A clip-on badge reel needs the rear half of its case: the half that carries the spool, anchors the spring and seats the clip. Heights are from its outer back face, on the reel's axis.

- Front half: meets it at 4.7 mm; outline 32 mm round with a nose to 18.5 mm below the axis; rebate 0.7 mm deep, starting 0.5 mm inside the outline and absent within 4.4 mm of the nose's end. Its screw boss, 4.0 mm across, lands at 1.8 mm.
- Spool: bore 7.2 x 3 mm, flanges 28.8 mm, rear face at 1.55 mm. The 0.7 mm cord leaves at 3.95 mm, through the nose.
- Spring: strip 6 mm wide between 4.55 and 11 mm; its inner end is a hook of 0.6 mm radius that must be held against 13.4 N mm.
- Clip: foot 11 x 0.5 mm, ending 4.5 mm below the axis, with a dimple 0.6 mm deep, 5.6 mm across narrowing to 4.4. Its leaf presses 11.25 mm below the axis, 0.7 mm off the back. Cloth must slide in between.
- Screw: 2 mm.
- Quantity: 50,000 a year.

One ABS moulding does all of this, with 1.2 mm walls and no slides, because the post and port open toward the rim and the clip's seat faces the other way.

The post starts at 7 mm diameter, which leaves the spool 0.2 mm of play, and rises from a thrust ring 9 mm across. Above the hub it becomes a tube 6.6 mm outside with a 0.9 mm wall. A slit about 1 mm wide runs to its tip, so the spring's hook drops in from the front. The tube is hollow, and the boss passes through it to its seat.

On the back, two ribs 11.4 mm apart stop the clip turning. They stand 0.7 mm high, 0.2 mm above the clip's foot, so cloth does not catch on its edge. A 3 mm ramp leads the cloth up to a bead under the leaf. A conical recess takes the dimple. The cord's notch is 1.5 mm wide, with 0.5 mm radii where the cord rubs.

The part in CadQuery (millimetres):

```python
"""Rear shell."""

import cadquery as cq
from math import cos, pi, radians, sin, tan

CASE_D = 32
CASE_T, WALL, DRAFT, CASE_EDGE = 12.2, 1.2, 1, 1.5
NOSE, NOSE_ANGLE, NOSE_R, PORT, PORT_EDGE = 18.5, 40, 3, 1.5, 0.5
LAP_H = 0.6
LAP_T = 0.6
LAP_CLEAR = 4.5
FIT = 0.15
ROUND = 0.3
POST_D, POST_BORE, POST_DRAFT, THRUST_D, THRUST_H, FLOAT = 7, 4.4, 0.5, 9, 0.2, 0.15
ARBOR_D = 6.6
ARBOR_ARC = 320
HEAD_H = 0.6
SCREW_HOLE = 2.2
RIB_W, RIB_H, RIB_END, RIB_PLAY, RAMP_L = 1, 0.7, 8, 0.4, 3
FLANGE_T = 0.9
GROOVE = 3
HUB_L = 3
HORN_T = 0.9
SPOOL_Z = WALL + THRUST_H + FLOAT  # from the shell's back
SPOOL_W = CASE_T - WALL - FLOAT - SPOOL_Z
SPRING_ROOM = SPOOL_W - HUB_L
GROOVE_Z = FLANGE_T + GROOVE / 2  # within the hub's length, so that the cord does not cock the spool
SHELL_H = SPOOL_Z + GROOVE_Z + PORT / 2  # the cord lies wholly in the shell's notch
BOSS_SEAT = HEAD_H + WALL  # the floor of the hollow post
STRIP_T = 0.1
HOOK_R = 0.6
ARBOR_R = (ARBOR_D - HORN_T) / 2
HOOK_PLAY = HOOK_R - (STRIP_T + HORN_T) / 2
CLIP_W = 11
CLIP_R = 2.25
CLIP_CORNER = 3
DIMPLE_D = 4.4
CLIP_RISE = 10
CLIP_BACK = 0.6
CLIP_LEAN = 12
TIP_R = 3
LEAN = radians(CLIP_LEAN)
LEAF_L = (CLIP_BACK + CLIP_R * (1 + cos(LEAN)) - TIP_R * (1 - cos(LEAN)) - RIB_H) / sin(LEAN)
GRIP_AT = CLIP_RISE - (CLIP_R + TIP_R) * sin(LEAN) - LEAF_L * cos(LEAN)  # where the leaf presses on the shell's bead
CLIP_FOOT = 4.5  # below the screw: short, so that the leaf, bent further than it sits, passes its end


def case_outline(z, inset=0):
    r, nose, a = CASE_D / 2 - inset, NOSE - inset, radians(NOSE_ANGLE)
    flat = (r - nose * cos(a)) / sin(a)
    t = (NOSE_R - inset) * tan(a / 2)  # from the nose's corners to the ends of their rounding
    return (
        cq.Workplane("XY", origin=(0, 0, z))
        .moveTo(-r * sin(a), -r * cos(a))
        .lineTo(-flat - t * cos(a), -nose + t * sin(a))
        .tangentArcPoint((-flat + t, -nose), relative=False)
        .lineTo(flat - t, -nose)
        .tangentArcPoint((flat + t * cos(a), -nose + t * sin(a)), relative=False)
        .lineTo(r * sin(a), -r * cos(a))
        .threePointArc((0, r), (-r * sin(a), -r * cos(a)))
        .close()
    )


def port_notch(rim, depth):
    """The cord's way through the nose, open to the rim."""
    return (
        cq.Workplane("XZ", origin=(0, 2 * WALL - NOSE, rim - depth + PORT))
        .slot2D(2 * PORT, PORT, 90)
        .extrude(4 * WALL)
    )


def cup(height, notch_depth):
    """One half of the case, open upward."""
    room = (
        case_outline(height, WALL)
        .extrude(WALL - height, taper=DRAFT)
        .faces("<Z").edges().fillet(CASE_EDGE - WALL)
    )
    return (
        case_outline(height)
        .extrude(-height, taper=DRAFT)
        .faces("<Z").edges().fillet(CASE_EDGE)
        .cut(room)
        .cut(port_notch(height, notch_depth))
        .edges("not |Y")
        .filter(
            lambda e: abs(e.Center().x) < PORT / 2 + 0.01
            and e.Center().y < 2 * WALL - NOSE
            and height - notch_depth < e.Center().z < height - FIT
        )
        .fillet(PORT_EDGE)  # the cord runs over these edges
    )


def lap(z):
    """The lap that locates the halves; it stops short of the port, which keeps the full wall."""
    return (
        case_outline(z, WALL - LAP_T).extrude(LAP_H)
        .cut(case_outline(z, WALL).extrude(LAP_H))
        .cut(cq.Workplane("XY", origin=(0, -NOSE, z)).circle(LAP_CLEAR).extrude(LAP_H))
    )


def clip_seat():
    """A ramp leads the cloth up to the bead, where the leaf pinches it, and three ribs carry it on over the clip's foot."""
    bead, gap = GRIP_AT - RIB_W / 2, CLIP_W + RIB_PLAY
    side = (
        cq.Sketch()
        .polygon([
            (bead - RAMP_L, 0),
            (bead, -RIB_H),
            (RIB_END, -RIB_H),
            (RIB_END + RIB_H, 0),
            (bead - RAMP_L, 0),
        ])
        .vertices("<Y")
        .fillet(RIB_W)
    )
    foot = (
        cq.Workplane("XY", origin=(0, bead + RIB_W, 0))
        .box(gap, CASE_D, 6 * RIB_H, centered=(True, False, True))
        .edges("|Z").fillet(CLIP_CORNER)
    )
    middle = (  # the middle rib ends at the foot's edge
        cq.Workplane("XY", origin=(0, bead, -2 * RIB_H))
        .box(RIB_W, -bead - CLIP_FOOT - RIB_PLAY, 2 * RIB_H, centered=(True, False, False))
    )
    plan = case_outline(0, CASE_EDGE + FIT).extrude(-2 * RIB_H).cut(foot).union(middle)
    return (
        cq.Workplane("YZ", origin=(-gap / 2 - RIB_W, 0, 0))
        .placeSketch(side)
        .extrude(gap + 2 * RIB_W)
        .intersect(plan)
        .faces("<Z").edges()
        .filter(lambda e: GRIP_AT < e.Center().y < RIB_END - RIB_W)
        .fillet(ROUND)
    )


journal = SPOOL_Z + HUB_L

# post, on which the spool's hub runs
post = (
    cq.Workplane("XY")
    .circle(THRUST_D / 2)
    .extrude(WALL + THRUST_H)
    .union(
        cq.Workplane("XY", origin=(0, 0, WALL + THRUST_H))
        .circle(POST_D / 2)
        .extrude(HUB_L + FLOAT, taper=POST_DRAFT)
    )
    .edges("%CIRCLE")
    .filter(lambda e: e.radius() < POST_D / 2 + 0.01)
    .fillet(FLOAT)
)

# its bore takes the cover's boss
bore = (
    cq.Workplane("XY", origin=(0, 0, journal))
    .circle(POST_BORE / 2)
    .extrude(BOSS_SEAT - journal, taper=POST_DRAFT)
)

# its upper part is slit for the spring's inner hook
start = pi / 2 - HOOK_PLAY / ARBOR_R
end = start + radians(ARBOR_ARC)
middle = (start + end) / 2
outer, inner = ARBOR_R + HORN_T / 2, ARBOR_R - HORN_T / 2
arbor = (
    cq.Workplane("XY", origin=(0, 0, journal))
    .moveTo(outer * cos(start), outer * sin(start))
    .threePointArc((outer * cos(middle), outer * sin(middle)), (outer * cos(end), outer * sin(end)))
    .tangentArcPoint((inner * cos(end), inner * sin(end)), relative=False)
    .threePointArc((inner * cos(middle), inner * sin(middle)), (inner * cos(start), inner * sin(start)))
    .tangentArcPoint((outer * cos(start), outer * sin(start)), relative=False)
    .close()
    .extrude(SPRING_ROOM, taper=POST_DRAFT)
    .faces(">Z").edges().fillet(ROUND)  # lead-in for the hook
)

shell = (
    cup(SHELL_H, PORT)
    .union(lap(SHELL_H))  # lip
    .union(post)
    .cut(bore)
    .union(arbor)
    .union(clip_seat())
    .cut(cq.Workplane(obj=cq.Solid.makeCone(DIMPLE_D / 2 + FIT + HEAD_H, DIMPLE_D / 2 + FIT, HEAD_H)))  # takes the clip's dimple
    .cut(cq.Workplane("XY").circle(SCREW_HOLE / 2).extrude(BOSS_SEAT))
)

result = shell
```
